Five cable holes pass from a cast machine base into the back of a connector box, and dust must not get in between the two. The holes are 54 mm in diameter, in one row at 66 mm pitch. Around them the base has a recess of 340 x 76 mm with 11 mm corner radii, 4 mm deep and centred on the row. The box's flat back closes it, pulled tight onto the surrounding face by its own screws. Design the seal that fills this recess. It sits indoors, sees no pressure, and must stay in place on an upright face while the box is fitted. 500 a year.

With no pressure to hold and an as-cast recess to fill, soft foam is enough, and it asks little of the screws. I make it 6 mm thick, so that the closed 4 mm recess squeezes it by a third. The metal faces around it stop the box, so the foam can't be crushed further.

The outline is 334 x 70 mm with 8 mm corners. That leaves 3 mm all round for the foam to spread into. The five holes match the 54 mm ways, with 8 mm of foam outside them and 12 mm between neighbours, so each way is sealed by itself.

The sheet is self-adhesive, which holds it on the upright face during assembly. At 500 a year a laser cuts it straight from the drawing, without a die.

The part in build123d (millimetres):

```python
"""Box gasket. The row of holes lies at y = -32, with its middle at x = 0. The face at z = 0 sticks to the floor of the recess."""

import math
from typing import NamedTuple
from build123d import *

class Eye(NamedTuple):
    """A round end of an outline, by its centre. Other corners are (x, y) or (x, y, fillet radius)."""
    x: float
    y: float
    r: float


def on(x, y, z, way):
    """The plane through a point that looks out along way."""
    normal = {"+X": (1, 0, 0), "-X": (-1, 0, 0), "+Y": (0, 1, 0), "-Y": (0, -1, 0), "+Z": (0, 0, 1), "-Z": (0, 0, -1)}.get(way, way)
    return Plane((x, y, z), x_dir=(0, 1, 0) if normal[0] else (1, 0, 0), z_dir=normal)


def four(x, y):
    return [(x, y), (-x, y), (-x, -y), (x, -y)]


TOP = on(0, 0, 0, "+Z")
BOX_WAYS, BOX_WAY = [(66 * k, -32) for k in range(-2, 3)], 54  # the centres of the five cable holes, and their diameter
BOX_FOAM = 6


def outline(corners, grow=0.0):
    """A sketch of straight lines and tangent arcs, anticlockwise through corners and round Eyes."""
    def tangent(a, b):
        run = b[0] - a[0]
        turn = math.atan2(run.Y, run.X) - math.asin((b[1] - a[1]) / run.length)
        return Vector(math.sin(turn), -math.cos(turn))

    def normals(circles):
        return [tangent(a, b) for a, b in zip(circles, circles[1:] + circles[:1])]

    circles = [(Vector(c[0], c[1]), c.r if isinstance(c, Eye) else 0) for c in corners]
    out = normals(circles)
    for k, corner in enumerate(corners):
        mitre = (out[k - 1] + out[k]) / (1 + out[k - 1].dot(out[k]) + 1e-12)
        if isinstance(corner, Eye):
            circles[k] = (circles[k][0], corner.r + grow)
        elif len(corner) == 3:
            r = math.copysign(corner[2], out[k - 1].cross(out[k]).Z)
            circles[k] = (circles[k][0] - mitre * r, r + grow)
        else:
            circles[k] = (circles[k][0] + mitre * grow, 0)
    out = normals(circles)
    with BuildSketch() as sketch:
        with BuildLine():
            for k, (centre, r) in enumerate(circles):
                ahead, next_r = circles[(k + 1) % len(circles)]
                if r:
                    TangentArc(centre + out[k - 1] * r, centre + out[k] * r, tangent=(-out[k - 1].Y, out[k - 1].X))
                Line(centre + out[k] * r, ahead + out[k] * next_r)
        make_face()
    face = sketch.sketch.face()
    return face if face.normal_at().Z > 0 else -face


def rod(d, z0, z1, at=TOP, spots=((0, 0),), mode=Mode.ADD):
    """Cylinders along the normal of at."""
    with Locations(*[at.location * Pos(x, y, (z0 + z1) / 2) for x, y in spots]):
        Cylinder(d / 2, abs(z1 - z0), mode=mode)


def bore(d, z0, z1, at=TOP, spots=((0, 0),)):
    rod(d, z0, z1, at, spots, Mode.SUBTRACT)


def oblong(w, h, r=0.0):
    return [(x, y, r) if r else (x, y) for x, y in four(w / 2, h / 2)]


def block(corners, z0, z1, at=TOP, draft=0.0, mode=Mode.ADD):
    """An outline on at, from z0 to z1, that narrows toward z1 by the draft."""
    face = at.offset(z0) * outline(corners)
    extrude(face if z1 > z0 else -face, abs(z1 - z0), taper=draft, mode=mode)


def round_the_ways(margin):
    x, y = BOX_WAYS[-1]
    return [(u, v + y, r) for u, v, r in oblong(2 * (x + margin) + BOX_WAY, 2 * margin + BOX_WAY, margin)]


BOX_GASKET = BOX_FOAM, round_the_ways(8), [(BOX_WAY, BOX_WAYS)]


def gasket(thick, corners, holes, window=None):
    with BuildPart() as part:
        block(corners, 0, thick)
        for d, spots in holes:
            bore(d, 0, thick, spots=spots)
        if window:
            block(window, 0, thick, mode=Mode.SUBTRACT)
    return part.part


result = gasket(*BOX_GASKET)
```
